Two of these keep a robot's upper body 30 mm above its base deck, at the front of the open slot through which a lidar looks out. Each stands between two flat steel decks, with an M6 screw passing along its axis to clamp them together. It goes through a 13 mm hole in a plastic cover, and it stands 151 mm from the lidar's centre, where it should hide as little as possible. As a worst case, take the whole 75 kg robot and a person's 250 N on a single post. That makes 1,200 a year, in plain sight and wiped with disinfectant.

Width is what costs here, since each millimetre hides part of the lidar's view. At 12 mm diameter the post hides 12 / 151 rad, or 4.6 degrees.

That is still enough for the load. Around a 6.6 mm clearance bore the chamfered ends keep 61 mm², so 75 × 9.81 + 250 = 986 N gives 16 MPa in aluminium 6061-T6. The screw presses far harder: an M6 of class 8.8, fully tightened, pulls with about 9 kN. Together they give 9,986 / 61 = 164 MPa, against a yield strength of about 240 MPa. At 11 mm diameter it would be 225 MPa, so the post should be no slimmer.

It is a plain spacer turned from bar: faced to 30 mm, drilled through and chamfered 0.5 mm at the outer edges. The screw does the clamping, so the post needs no threads. It is powder-coated because it stays visible.

The model, in build123d:

```python
"""Slot post."""

import math
from build123d import *

CLEAR = {3: 3.4, 4: 4.5, 5: 5.5, 6: 6.6}  # clearance holes; a hole of the nominal size is tapped
SLOT_TOP = 245
DECK_Z, LIFT_Z, MIDDLE_Z, TOP_Z, DECK_T = 211, SLOT_TOP, 548, 1040, 4
DECK_TOP, LIFT_TOP, MIDDLE_TOP, TOP_TOP = (z + DECK_T for z in (DECK_Z, LIFT_Z, MIDDLE_Z, TOP_Z))


def rod(d, start, way, length, draft=0.0):
    """A round bar, boss or bore; with draft it narrows along its way."""
    plane = Plane(origin=start, z_dir=way)
    if draft:
        return Solid.make_cone(d / 2, d / 2 - length * math.tan(math.radians(draft)), length, plane)
    return Solid.make_cylinder(d / 2, length, plane)


def upright(d, at, low, high):
    return rod(d, (*at, low), (0, 0, 1), high - low)


def holes(d, points, low=-1, high=1400):
    cut(*(upright(d, p, low, high) for p in points))


def cut(*shapes):
    add(list(shapes), mode=Mode.SUBTRACT)


SLOT_POST = (12, LIFT_Z - DECK_TOP)

with BuildPart() as spacer:
    Cylinder(SLOT_POST[0] / 2, SLOT_POST[1], align=(Align.CENTER, Align.CENTER, Align.MIN))
    chamfer(spacer.edges().filter_by(GeomType.CIRCLE), 0.5)
    holes(CLEAR[6], [(0, 0)])

result = spacer.part
```
